- The handlebar of a walk-behind machine is bent from 25.4 × 2 mm steel tube. Each leg turns into its grip through a knee, which this part stiffens from the inside of the bend.
- The two straight runs meet at 127°. The bend's centreline radius is 50 mm.
- The operator may bear down with 250 N on the end of the grip, 278 mm behind the knee.
- One part must serve both the left and the right knee.
- It stays on for the life of the handlebar, outdoors.
- 240 a year.

At the knee the load gives 250 × 278 = 69,500 N mm. The tube's section modulus is 798 mm³, so the tube alone sees 87 MPa. It would hold; the gusset is there to stiffen the bend and share its load.

It is a flat triangle of 3 mm S235, laser-cut and welded in the plane of the bend. Being flat and symmetrical, it fits either side.

Each leg runs 50 mm from the point where the tubes' inner faces would meet. The bend takes up the first 19 mm, so about 31 mm lies along straight tube for the weld. The inner corner has a 38.3 mm radius against the tube's 37.3 mm, so the plate seats on the straights and not on the bend. The tips end 6 mm high, because a feather edge would burn away in welding.

The model, in FreeCAD:

```python
"""Knee gusset."""

import math
import FreeCAD as App
import Part
from FreeCAD import Vector

BAR_D, BAR_BEND, BAR_Y, BAR_FOOT, BAR_KNEE, BAR_END = 25.4, 50, 185, (462, 300), (775, 715), (1048, 214)
BAR_Z = BAR_KNEE[1]
KNEE_GUSSET = 50


def polar(r, degrees):
    return Vector(r * math.cos(math.radians(degrees)), r * math.sin(math.radians(degrees)), 0)


end = Vector(BAR_END[0], -BAR_END[1], BAR_Z)
knee = Vector(BAR_KNEE[0], -BAR_Y, BAR_Z)
foot = Vector(BAR_FOOT[0], -BAR_Y, BAR_FOOT[1])
angle = math.degrees((end - knee).getAngle(foot - knee))
half = math.radians(angle / 2)
corner = Vector(BAR_D / 2 / math.tan(half), BAR_D / 2, -1.5)
grip, leg = (corner + polar(KNEE_GUSSET, a) for a in (0, angle))

# the corner is rounded to clear the bend of the bar
radius = BAR_BEND - BAR_D / 2 + 1
arc_leg, arc_grip = (corner + polar(radius / math.tan(half), a) for a in (angle, 0))
arc_mid = corner + polar(radius / math.sin(half) - radius, angle / 2)
arc = Part.Arc(arc_leg, arc_mid, arc_grip).toShape()
sides = Part.makePolygon([arc_grip, grip, grip + Vector(0, 6, 0), leg + polar(6, angle - 90), leg, arc_leg])

result = Part.Face(Part.Wire([arc] + sides.Edges)).extrude(Vector(0, 0, 3))
Part.show(result)
```
